On top of a drone's thin mast sits a satellite receiver with a compass; this fitting joins the two and must keep the compass's heading. Origin on the mast's axis at the receiver's underside, z up, mm.
- Mast: a 4 mm rod ending at z = -4, to be bonded. It has a blind 1.05 mm cross hole at z = -8 for a 1 × 4 dowel, which goes in from the +y side and ends at y = -1.
- Receiver housing: flat underside, 26 across; M2 screws at radius 6.3, at 90°, 180° and 270° from +x, reaching 2.5 mm down.
- The receiver's plug needs the space beyond x = 9.5.
- The load is small: a light housing, shaken at up to 3 g.
- One per aircraft, 300 a year.

The part is round apart from four small holes, so it is turned from 6061, which is also non-magnetic under a compass, and then drilled.

A flange 18 mm across and 3 mm thick carries the housing. Its 9 mm radius stays clear of the plug, and 3 mm takes the 2.5 mm of screw. The three threads follow the housing's uneven pattern, so it fits one way only.

Below it a 7.5 mm neck runs down to z = -11. Its blind 4.1 mm bore holds 7 mm of rod, with room for adhesive, and the bore's floor sets the height. The neck stays well inside the screws, so their holes come out in the open and can be tapped through.

Adhesive alone would leave the heading to the fitter's eye. A 1.05 mm hole through one side of the neck meets the rod's own hole, and the dowel sets the angle before the bond cures.

CAD program (build123d, mm):

```python
"""Mast seat. The receiver's underside, z = 0 in the brief, lies at z = 73 here."""

import math
from build123d import *

LEAD_IN = 0.3
BOND = 0.1
DOWEL_PLAY = 0.05
SLEEVE_D = 10
ROD_D, ROD_Z = 4, (31, 69)
ROD_PIN, ROD_PIN_AT, ROD_PIN_Y = (1, 4), 4, -1  # a dowel from one side clocks each end of the rod
ROD_PIN_ZS = (ROD_Z[0] + ROD_PIN_AT, ROD_Z[1] - ROD_PIN_AT)
SEAT_NECK_D, SEAT_Z, SEAT_D, SEAT_T, SEAT_SCREW_R = 7.5, (62, 73), 18, 3, 6.3
PUCK_SCREW_R = 19.5
PUCK_SCREW_ANGLES = (90, 180, 270)  # the housing fits the seat one way only
UP = (Align.CENTER, Align.CENTER, Align.MIN)


def polar(r, angle):
    return r * math.cos(math.radians(angle)), r * math.sin(math.radians(angle))


def turned(profile):
    """A solid of revolution about z from (radius, z) points."""
    with BuildPart() as body:
        with BuildSketch(Plane.XZ):
            with BuildLine():
                Polyline(*profile, close=True)
            make_face()
        revolve(axis=Axis.Z)
    return body.part


PUCK_SCREWS, SEAT_SCREWS = ([polar(r, a) for a in PUCK_SCREW_ANGLES] for r in (PUCK_SCREW_R, SEAT_SCREW_R))


def rod_pin_hole(z):
    with BuildPart() as hole:
        with Locations(Location((0, ROD_PIN_Y, z), (-90, 0, 0))):
            Cylinder((ROD_PIN[0] + DOWEL_PLAY) / 2, SLEEVE_D, align=UP)
    return hole.part


(low, top), neck, bore = SEAT_Z, SEAT_NECK_D / 2, (ROD_D + BOND) / 2
with BuildPart() as seat:
    add(turned([(bore, low), (neck - LEAD_IN, low), (neck, low + LEAD_IN), (neck, top - SEAT_T), (SEAT_D / 2 - LEAD_IN, top - SEAT_T), (SEAT_D / 2, top - SEAT_T + LEAD_IN), (SEAT_D / 2, top), (0, top),
                (0, ROD_Z[1]), (bore, ROD_Z[1])]))
    with Locations(*[(x, y, top) for x, y in SEAT_SCREWS]):
        Hole(2 / 2)
    add(rod_pin_hole(ROD_PIN_ZS[1]), mode=Mode.SUBTRACT)

result = seat.part
```
